The rear end of a servo motor holds a position sensor and loose leads. This part closes it, and comes off for service. Distances run rearward from the end face of the rear housing.

- Rear housing: 92 mm bore, free for 7.5 mm; its bare end face seats a metal ring of 95 mm across.
- Outside that ring lies a 1 mm rubber gasket that needs a gap of 0.8 mm. The outline has four side bands, 62 mm wide and 50 mm from the axis, joined by corner faces 49.5 mm from the axis.
- M4 threads at (±44.4, ±25.6) from the axis.
- Inside: the turning shaft end reaches 8.8 mm, and loops of leads 13.3 mm.
- The motor may extend 17.3 mm.
- No working load; it must carry an earth contact.
- IP65, outside the machine's guards. 4,000 a year.

With no load but handling, a 3 mm end wall is enough, and die-cast A380 gives it at this volume. The casting comes from a plain two-part die: the screw holes are cored, and only the joint is turned. It is painted, with the joint left bare for the earth.

The floor lies 14.3 mm behind the housing's face, 1 mm clear of the leads. A spigot of 91.85 mm enters the 92 mm bore; the cover centres nothing, so 0.15 mm of play makes it easy to fit. At the spigot's root a 95 mm land, 0.8 mm high, seats on metal and sets the gasket's squeeze at a fifth.

The M4 heads sink 4.5 mm. Their counterbores are 7.8 mm at the bottom, which leaves 0.4 mm round a 7 mm head for paint and casting scatter. Four more pockets lighten the corners of the top and bottom sides.

The model, in CadQuery:

```python
"""Rear cover. z runs rearward from the face that presses on the gasket, 0.8 mm behind the end face of the rear housing."""

from math import radians, sqrt, tan
import cadquery as cq


def lean(depth, angle):
    """How far a drafted wall moves over its depth."""
    return depth * tan(radians(angle))


def four(x, y):
    return [(x, y), (-x, y), (-x, -y), (x, -y)]


FRAME = 100
HALF = FRAME / 2
LENGTH = 191.5
COVER_SEAM = 175
BAND_FLAT, BAND, BAND_BEVEL, BAND_DRAFT = 29.7, 31.1, 1.4, 2  # half widths of the flat band on each side
CORNER_REAR = 49.5
CORE_DRAFT = 1.5
LEAD = 0.5  # lead-in chamfers
COVER_SLIP = 0.15
SPIGOT_L = 6.5
SPIGOT_BORE = 88.4
LAND_D = 95
LAND_H = 0.8
COVER_SCREWS = four(44.4, 25.6)
HEAD_SINK = 4.5
POCKET, POCKET_R = [(16.5, 47.8), (29, 38.2), (29, 47.8)], 2
CLEARANCE = {3: 3.4, 4: 4.5, 5: 5.5}
STATOR_D = 92
COVER_L, COVER_WALL, COVER_DRAFT, COVER_BLEND = LENGTH - COVER_SEAM, 3, 1, 1
COVER_SINK_D = 7.8  # the counterbores are cast and painted


def bore(points):
    """The round room whose wall runs through the (radius, z) points."""
    section = [(0, points[0][1]), *points, (0, points[-1][1])]
    return cq.Workplane("XZ").polyline(section).close().revolve(360, (0, 0, 0), (0, 1, 0))


def body_outline(corner):
    """The section of the body: four flat bands, and between them corner faces at that distance from the axis."""
    top, slope = HALF - BAND_BEVEL, tan(radians(BAND_DRAFT))
    root = (corner * sqrt(2) - BAND - slope * top) / (1 - slope)
    eighth = [(HALF, BAND_FLAT), (top, BAND), (root, corner * sqrt(2) - root)]
    quarter = eighth + [(y, x) for x, y in reversed(eighth)]
    half = quarter + [(-y, x) for x, y in quarter]
    return cq.Workplane("XY").polyline(half + [(-x, -y) for x, y in half]).close()


def pocket_outline(z):
    """The rounded section of a drafted pocket at z."""
    return (
        cq.Workplane("XY", origin=(0, 0, z))
        .polyline(POCKET)
        .close()
        .offset2D(-POCKET_R)
        .offset2D(POCKET_R - lean(z + 1, 1))
        .val()
    )


def corner_pockets(depth):
    """Four cored pockets in the corners of two bands, open toward the front."""
    pocket = cq.Solid.makeLoft([pocket_outline(0), pocket_outline(depth)], True)
    return cq.Workplane(obj=pocket).mirror("YZ", union=True).mirror("XZ", union=True)


def housing_spigot(play):
    """It points to the front; the outline runs from its tip over the land to the gasket's face."""
    r = (STATOR_D - play) / 2
    return [(r - LEAD, -SPIGOT_L), (r, LEAD - SPIGOT_L), (r, -LAND_H), (LAND_D / 2, -LAND_H), (LAND_D / 2, 0)]


def cored_screw_hole(start, end, sink_d):
    """For an M4 socket screw whose head is sunk in the face at z = end."""
    r, sink_r, seat = (CLEARANCE[4] - 0.1) / 2, sink_d / 2, end - HEAD_SINK
    return bore([
        (r + lean(seat - start, CORE_DRAFT), start),
        (r, seat),
        (sink_r, seat),
        (sink_r + lean(HEAD_SINK, 2 * CORE_DRAFT), end),
    ])


def cover_skin():
    return body_outline(CORNER_REAR).extrude(COVER_L, taper=COVER_DRAFT).faces(">Z").edges().fillet(COVER_BLEND)


floor = COVER_L - COVER_WALL
foot = SPIGOT_BORE / 2 - lean(floor + SPIGOT_L, CORE_DRAFT)
cover = (
    cover_skin()
    .union(bore(housing_spigot(COVER_SLIP)))
    .cut(bore([(SPIGOT_BORE / 2, -SPIGOT_L), (foot, floor - 1.5), (foot - 1.5, floor)]))
    .cut(corner_pockets(floor))
)
screw_hole = cored_screw_hole(0, COVER_L, COVER_SINK_D)
for x, y in COVER_SCREWS:
    cover = cover.cut(screw_hole.translate((x, y, 0)))

result = cover
```
